This part guides the hand pump's plunger in a hydraulic jack and holds the oil under it, at up to 74 MPa. Take the floor of the port in the jack's iron base as zero.

The port is tapped M18 x 1.5 from its top face, at 18 mm, down to 3 mm. On its floor lies a copper sealing washer, 12.2 x 15.9 mm and 1.5 mm thick, which your part must press down. The plunger is 11.97 mm in diameter and moves 17.5 mm. Its seal sweeps from 5 to 26 mm. Its 16 mm shoulder must be stopped at 43 mm; a hard push on the handle lands there with about 10 kN.

A fork stands 16 mm behind the plunger's axis, up to 38 mm high, and the reservoir 19 mm to one side. A spanner must get on from above. 2,000 a year.

Bore, thread, sealing face and spanner grip all share one axis, so I turn the piece from hexagon bar: 42CrMo4, 22 mm across flats. Its corners reach 12.7 mm from the axis, clear of the fork.

A plain 16 mm nose, 18 mm long under the hexagon, presses on the copper washer. The hexagon then stays 1.5 mm above the port's top face, so the whole tightening force goes into the seal. The M18 thread sits on the upper 14 mm of the nose.

The bore is reamed right through at 12 mm, 0.03 mm over the plunger. The thinnest wall is at the thread's relief, 15.9 mm outside. There 74 MPa gives 74 x (7.95² + 6²) / (7.95² - 6²) = 270 MPa.

Above the 8 mm hexagon a 21 mm neck rises to 43 mm, and its end stops the plunger's shoulder. With the bore's 0.5 mm chamfer, 68 mm2 carry the 10 kN at about 150 MPa.

The model, in CadQuery:

```python
"""Pump body. z = 0 is the hexagon's underside, 19.5 mm above the port's floor.

PORT_Z, PUMP_Z and PIVOT_Z (the plunger's pin, at rest) are heights above the underside of the jack's base.
"""

import math

import cadquery as cq

PORT_Z = 30
FINE = 1.5
BREAK = 0.5
PLUNGER_D = 12
PLUNGER_NECK = 13
PUMP_THREAD, PUMP_THREAD_L, PUMP_D, PUMP_AF, PUMP_HEX, WASHER_T = 18, 14, 21, 22, 8, 1.5
PIVOT_Z = 86
PUMP_NOSE_D, PUMP_NOSE_L = 16, 18               # bears on a copper washer on the port's floor
PUMP_Z = PORT_Z + WASHER_T + PUMP_NOSE_L
PUMP_H = PIVOT_Z - PLUNGER_NECK - PUMP_Z
PUMP_RELIEF = (15.9, -2 * FINE, 2 * FINE)


def revolved(profile):
    """Revolves a closed list of (diameter, z) about the z axis."""
    return (
        cq.Workplane("XZ")
        .polyline([(d / 2, z) for d, z in profile])
        .close()
        .revolve(360, (0, 0), (0, 1))
    )


lead = (PUMP_THREAD - PUMP_NOSE_D) / 2
relief_d, relief_z, relief_w = PUMP_RELIEF
nose = revolved([(0, -PUMP_NOSE_L), (PUMP_NOSE_D, -PUMP_NOSE_L), (PUMP_NOSE_D, -PUMP_THREAD_L),
                 (PUMP_THREAD, lead - PUMP_THREAD_L), (PUMP_THREAD, relief_z),     # M18 x 1.5
                 (relief_d, relief_z), (relief_d, relief_z + relief_w), (0, relief_z + relief_w)])

result = (
    cq.Workplane("XY")
    .polygon(6, PUMP_AF / math.cos(math.pi / 6))
    .extrude(PUMP_HEX)
    .faces(">Z").workplane()
    .circle(PUMP_D / 2)
    .extrude(PUMP_H - PUMP_HEX)
    .faces(">Z").edges().chamfer(2 * BREAK)
    .union(nose)
    .faces(">Z").workplane(origin=(0, 0, PUMP_H))
    .hole(PLUNGER_D)
    .faces(">Z").edges(cq.selectors.RadiusNthSelector(0)).chamfer(BREAK)
)
```
